I need the soft end of a vacuum gripper: two fingers that close on round plastic parts of 25 to 33 mm, up to 100 g and 80 °C, at -0.4 to -0.7 bar. Vented, they must open by themselves and clear the largest part. Only the part's top 25 mm may be touched. Stay within 55 mm diameter.

It closes onto an aluminium plug; depths are from the plug's flange. The spigot is 38 mm across and 10 mm long, with a groove 2 mm deep from 1.5 to 5 mm. The groove's lower lip is rounded by 0.5 mm, and from 7 mm down the spigot tapers to 34.4 mm at its end. Two opposite notches, 5 mm wide, lie at 7 to 10 mm, from 15 mm radius outward, on the line of the fingers. Below follow a 28 mm boss down to 19 mm and a 22 mm hub down to 23 mm. Air enters through the hub; crossed grooves in its end, 3 mm wide and 1.5 mm deep, keep the way open when something lies against it.

A release pulse reaches +0.2 bar. It must come off by hand when worn. 3,000 a year, plus spares.

Vacuum lifts a 2 mm floor, the bulge around it rolls, and the two fingers rooted under it swing in. So one silicone moulding of Shore A 60 is actuator, return spring and fingers, and it stands the heat.

The bulge wall is 2.5 mm, to fold; the waist is 4 mm, to stand. Twenty-four low ribs steady the fold. The floor rests 11 mm below the hub, which ends its travel. The fingers are curved blades, 18.5 mm long, on a 35 mm circle: 1 mm a side clear of the largest part. Their roots have 1.5 mm fillets against tearing.

The neck's 35 mm bore grips the 38 mm spigot, a square-backed bead hooks into the groove, and a lug above each finger finds its notch.

It is transfer moulded. Jaws close sideways round the neck, the tool parts at the bulge's widest line, and the rubber stretches off the core. Grip force and release pressure need testing.

CAD program (build123d, mm):

```python
"""Finger cup; z = 0 is the underside of the floor, and the rim at z = 36 meets the plug's flange, so a depth d lies at z = 36 - d."""

import math
from build123d import *

EDGE = 0.3  # broken edges and small lead-ins
LEAD_IN = 0.5
CUP_H = 36
RIM_D = 45
WAIST_D, WAIST_Z, WAIST_BLEND = 42, 19, 3
BULGE_D, BULGE_R = 47, 14.5
HEEL_R = 3
SEAM_Z, SEAM_H = 8.5, 0.2  # the mould parts at the bulge's widest line
NECK_WALL = 4  # stiff, so that the fingers close before the waist gives
BULGE_WALL = 2.5  # the fold that lets the finger roots tilt
MEMBRANE_T = 2
RIBS, RIB_ARC, RIB_H = 24, 4, 1.8  # steady the fold, yet low enough to leave the vacuum's work to the fingers
RIB_TOE_R, RIB_RAMP = 11.5, 1.5  # clear of the plug's hub
NECK_STRETCH = 3  # the free bore, 8 % under the spigot, is drawn into it; fitted, the neck widens instead
NECK_TAPER = 4
INNER_ROUND = 1.5
BEAD_H, BEAD_W = 2, 3.5  # its square back hooks into the plug, and pressure draws it tighter
BEAD_LAND, BEAD_LEAD = 1.5, 1.2  # from the rim to the bead, and the ramp that leads it on
BEAD_ROUND = 0.5  # also on the lip that it hooks behind
LUG_R, LUG_ROUND = 14.5, 0.6  # a lug above each finger clocks the cup in a notch of the plug
LUG_PLAY, LUG_RAMP = 0.2, 3
FINGERS = 2
FINGER_L, FINGER_ARC = 18.5, 74
FINGER_ROOT_T, FINGER_TIP_T = 4, 3.8
FINGER_ROUND = 1.2
ROOT_R = 1.5  # against tearing
GRIP_D = 35  # between the vented fingers, which clear the work by 1 a side
SPIGOT_D, SPIGOT_L = 38, 10
SPIGOT_LEAD_L = 3
NOTCH_W = 5


def corner(section, r, z):
    """The corner of a half section that lies nearest to radius r and height z."""
    return section.vertices().sort_by_distance((r, z, 0))[0]


def bulge_radius(z, wall=0):
    """Radius of the bulge at height z, a wall's thickness under its skin."""
    return BULGE_D / 2 - BULGE_R + math.sqrt((BULGE_R - wall) ** 2 - (z - SEAM_Z) ** 2)


def bulge_top(r, wall=0):
    """Height at which the bulge has narrowed again to radius r."""
    return SEAM_Z + math.sqrt((BULGE_R - wall) ** 2 - (r - BULGE_D / 2 + BULGE_R) ** 2)


def make_finger():
    """A curved blade about +x; its root runs up into the bulge."""
    inner = GRIP_D / 2
    with BuildPart() as finger:
        with BuildSketch(Plane.XZ.rotated((0, 0, -FINGER_ARC / 2))):
            Polygon((inner, -FINGER_L), (inner + FINGER_TIP_T, -FINGER_L), (inner + FINGER_ROOT_T, HEEL_R), (inner, HEEL_R), align=None)
        revolve(axis=Axis.Z, revolution_arc=FINGER_ARC)
        fillet([edge for edge in finger.edges() if edge.center().Z < 0], FINGER_ROUND)
    return finger.part


def make_cup_skin():
    """The cup's outside as one solid: flared neck, bulge, mould seam and fingers."""
    heel = (bulge_radius(0), 0)
    crease = (WAIST_D / 2, bulge_top(WAIST_D / 2))
    with BuildPart() as skin:
        with BuildSketch(Plane.XZ) as section:
            with BuildLine():
                Polyline((RIM_D / 2, CUP_H), (0, CUP_H), (0, 0), heel)
                ThreePointArc(heel, (BULGE_D / 2, SEAM_Z), crease)
                Line(crease, (WAIST_D / 2, WAIST_Z))
                TangentArc((WAIST_D / 2, WAIST_Z), (RIM_D / 2, CUP_H), tangent=(0, 1))
            make_face()
            fillet(corner(section, *heel), HEEL_R)
            fillet(corner(section, *crease), WAIST_BLEND)
            chamfer(corner(section, RIM_D / 2, CUP_H), EDGE)
            with Locations((BULGE_D / 2, SEAM_Z)):
                RegularPolygon(SEAM_H, 4)
        revolve(axis=Axis.Z)
        with PolarLocations(0, FINGERS):
            add(make_finger())
        fillet(skin.edges(Select.NEW), ROOT_R)
    return skin.part


def make_rib():
    """One inner rib about +x, along the membrane and up the bulge; its back lies in the wall."""
    top, edge = MEMBRANE_T + RIB_H, BULGE_D / 2 - BULGE_WALL - RIB_H
    with BuildPart() as rib:
        with BuildSketch(Plane.XZ.rotated((0, 0, -RIB_ARC / 2))) as section:
            Polygon((RIB_TOE_R, 0), (BULGE_D / 2, 0), (BULGE_D / 2, WAIST_Z), (edge, WAIST_Z), (edge, top),
                    (RIB_TOE_R + RIB_RAMP, top), (RIB_TOE_R, MEMBRANE_T + EDGE), align=None)
            fillet(corner(section, edge, top), INNER_ROUND)
        revolve(axis=Axis.Z, revolution_arc=RIB_ARC)
    return rib.part


def make_lug():
    """One lug inside the neck, about +x; its back lies in the wall."""
    end = CUP_H - SPIGOT_L
    top, back = end + SPIGOT_LEAD_L - LUG_PLAY, SPIGOT_D / 2
    with BuildPart() as lug:
        with BuildSketch(Plane.XZ):
            Polygon((LUG_R, top), (LUG_R, end), (back, end - 2 * LUG_RAMP), (back, top), align=None)
        extrude(amount=(NOTCH_W - LUG_PLAY) / 2, both=True)
        fillet([edge for edge in lug.edges() if edge.center().X < back - LUG_ROUND], LUG_ROUND)
    return lug.part


def make_chamber():
    """The room inside the cup, less the ribs, and the bead and lugs that go into the plug."""
    bore = (SPIGOT_D - NECK_STRETCH) / 2
    waist = WAIST_D / 2 - NECK_WALL
    seat_z = CUP_H - SPIGOT_L + SPIGOT_LEAD_L
    bead_top = CUP_H - BEAD_LAND
    bead_back = [(bore, bead_top - BEAD_W), (bore - BEAD_H, bead_top - BEAD_W)]
    floor = (bulge_radius(MEMBRANE_T, BULGE_WALL), MEMBRANE_T)
    crease = (waist, bulge_top(waist, BULGE_WALL))
    with BuildPart() as chamber:
        with BuildSketch(Plane.XZ) as section:
            with BuildLine():
                Polyline(crease, (waist, seat_z - NECK_TAPER), (bore, seat_z), *bead_back, (bore - BEAD_H, bead_top - BEAD_LEAD), (bore, bead_top),
                         (bore, CUP_H - LEAD_IN), (bore + LEAD_IN, CUP_H), (0, CUP_H), (0, MEMBRANE_T), floor)
                ThreePointArc(floor, (BULGE_D / 2 - BULGE_WALL, SEAM_Z), crease)
            make_face()
            fillet(corner(section, *floor), INNER_ROUND)
            fillet(corner(section, *crease), WAIST_BLEND)
            fillet([corner(section, *point) for point in bead_back], BEAD_ROUND)
        revolve(axis=Axis.Z)
        with PolarLocations(0, RIBS):
            add(make_rib(), mode=Mode.SUBTRACT)
        with PolarLocations(0, FINGERS):
            add(make_lug(), mode=Mode.SUBTRACT)
    return chamber.part


with BuildPart() as cup:
    add(make_cup_skin())
    add(make_chamber(), mode=Mode.SUBTRACT)

result = cup.part
```
